Two thin silicone-covered wires, 0.8 mm each, feed a small motor that slides up and down in a narrow column. They hang in a U, and at each end of that U they must be held so that the flexing never reaches the solder joints. We need something that holds the pair flat against an aluminium face without cutting the insulation. Each face offers one M2 thread, for a pan-head screw with a head 4 across. The wires run past beside the screw, and the fitter works through the column's open back, so the pair should go in sideways. There are two such places in each machine, which makes 4,000 a year.

One screw per place suggests a half saddle: a flat foot under the screw and an arch beside it. It is cut by laser from 0.3 mm stainless strip, 5 wide, and formed over a mandrel.

The arch is flat-topped, 2.2 wide and 1.1 high inside. The two 0.8 wires lie side by side in a shrink sleeve with a wall of 0.25, which makes the pair 2.1 by 1.3, so the screw squeezes it by 0.2. That presses it flat against the face and grips it lengthwise, and a pull on the U stops at the clip. A round arch of 1.8 would leave 1.0 free above bare wires, and they could slip until the pull reached the solder joints. The arch's middle is 4 from the screw, which leaves 0.6 between the screw's head and the near leg.

The far leg stops 0.3 short of the face. The screw therefore pulls the foot down flat and the arch onto nothing but the pair, which can't slip out through the gap. The 2.2 hole leaves 1.4 of strip on each side.

The strip's bare edges could cut the silicone where the wires flex, so the sleeve is 9 long and stands out 2 past each edge. The harness's designer is asked for two such sleeves in each machine, one at each clip, already shrunk onto the pair. The sleeved pair goes in sideways under the loose clip, before the screw is tightened.

The part in CadQuery (millimetres):

```python
"""Wire clip."""

import cadquery as cq

CLIP_T, CLIP_W, CLIP_REACH = 0.3, 5, 4  # half saddle; its reach is from the screw to the wires
CLIP_BORE_W, CLIP_BORE_H = 2.2, 1.1  # squeezes the sleeved pair, 2.1 x 1.3, by 0.2
CLEARANCE = {2: 2.2, 2.5: 2.9, 3: 3.4, 4: 4.5, 5: 5.5}
CLIP_SCREW_D = 2

low, arch = CLIP_T / 2, (CLIP_BORE_W + CLIP_T) / 2
rise, fall = CLIP_REACH - arch, CLIP_REACH + arch
bend = 1.5 * CLIP_T  # radius at the middle of the sheet
top = CLIP_BORE_H + low  # middle of the sheet over the wires

clip = (
    cq.Workplane("XZ")
    .moveTo(-CLIP_W / 2, 0)
    .lineTo(rise - bend, 0)
    .tangentArcPoint((rise + low, low + bend), relative=False)
    .lineTo(rise + low, top - bend)
    .tangentArcPoint((rise + bend, top - low), relative=False)
    .lineTo(fall - bend, top - low)
    .tangentArcPoint((fall - low, top - bend), relative=False)
    .lineTo(fall - low, CLIP_T)
    .lineTo(fall + low, CLIP_T)
    .lineTo(fall + low, top - bend)
    .tangentArcPoint((fall - bend, top + low), relative=False)
    .lineTo(rise + bend, top + low)
    .tangentArcPoint((rise - low, top - bend), relative=False)
    .lineTo(rise - low, low + bend)
    .tangentArcPoint((rise - bend, CLIP_T), relative=False)
    .lineTo(-CLIP_W / 2, CLIP_T)
    .close()
    .extrude(CLIP_W / 2, both=True)
)
clip = clip.cut(cq.Workplane("XY").circle(CLEARANCE[CLIP_SCREW_D] / 2).extrude(CLIP_T))

result = clip
```
